The harness of a walking exoskeleton has a soft corset with a stiff 3 mm plastic shell on its outside. On the right, the shell's upper edge lies just under the wearer's arm and needs padding. Positions are behind and above the hip axis.

- The shell's edge rises from (100, 215) to (135, 300), then runs back level.
- The corset's outer face is flat 155 behind the axis and flat 148 to the side, with an 85 mm radius between.
- The corset's own upper edge rises from about (95, 292) to (135, 368).
- A chest strap ends below, at (89, 214). Its upper edge rises forward from there, to about (58, 230).
- A 25 mm strap at height 245 will be sewn on, to draw the pad back. Its square front end lies 66 behind the axis.
- The arm swings over it with each crutch step. It is washed with the harness. 50 a year.

An arm that sweeps over a hard edge should meet a soft surface of the same height. I make the pad 3 mm thick, like the shell, so the two lie level on the corset. It is fabric, cut flat and bent round the corset's corner when it is sewn on.

Its rear edge follows the shell's edge and stays 7 to 11 mm ahead of it, measured round the corner, so that neither rides up on the other. From there it covers the corset as a curved band, from just above the chest strap at 215 mm to 364 mm, and tapers to a tip that is 10 mm wide on the cloth, and 6 mm seen from the side. The front edge is two long straight runs seen from the side, and a 60 mm radius joins them without a corner. Its lower end is rounded to 15 mm, because the arm can catch on a corner rounded to only 3 mm. At height 245 the band is broad enough to take the strap's stitching. But its front edge slants: if it lay 76 behind the axis at the strap's upper edge, a corner of the strap's square end would stand 10 mm past it, under the arm. So I bring the pad's lower end forward, to 54 behind the axis, and the front edge lies at 62 there. The strap's whole end is then on the pad, with its upper corner 3 mm inside the edge, and there are 34 mm to stitch over its full width. The model below doesn't include the strap.

The part in CadQuery (millimetres):

```python
"""Right bolster."""

import cadquery as cq

BACK_X = 158
CORSET_HALF = 148


def outline(*points):
    """Upright prism through corners (x, y, radius)."""
    prism = cq.Workplane("XY").polyline([p[:2] for p in points]).close().extrude(200)
    for x, y, radius in points:
        prism = prism.edges(cq.selectors.NearestToPointSelector((x, y, 100))).fillet(radius)
    return prism


def make_left_bolster():
    """Pads the upper edge of the shell's wing, and lies under the whole end of the strap that draws it back."""
    trim = outline(
        (42, 240, 15),
        (93, 215, 3),
        (128, 304, 10),
        (140, 308, 4),
        (140, 364, 2),
        (134, 362, 2),
        (98, 290, 60),
    )
    # the corset's rounded side, whose upper faces carry the bolster
    core = (
        cq.Workplane("XY")
        .box(BACK_X - 3, 400, CORSET_HALF, centered=False)
        .edges(">X and >Z")
        .fillet(85)
        .intersect(trim)
    )
    skin = core.faces().filter(lambda f: f.normalAt().z > 0.1).vals()
    bolster = cq.Workplane(obj=skin[0].thicken(3))
    for face in skin[1:]:
        bolster = bolster.union(cq.Workplane(obj=face.thicken(3)))
    return bolster


result = make_left_bolster().mirror("XY")
```
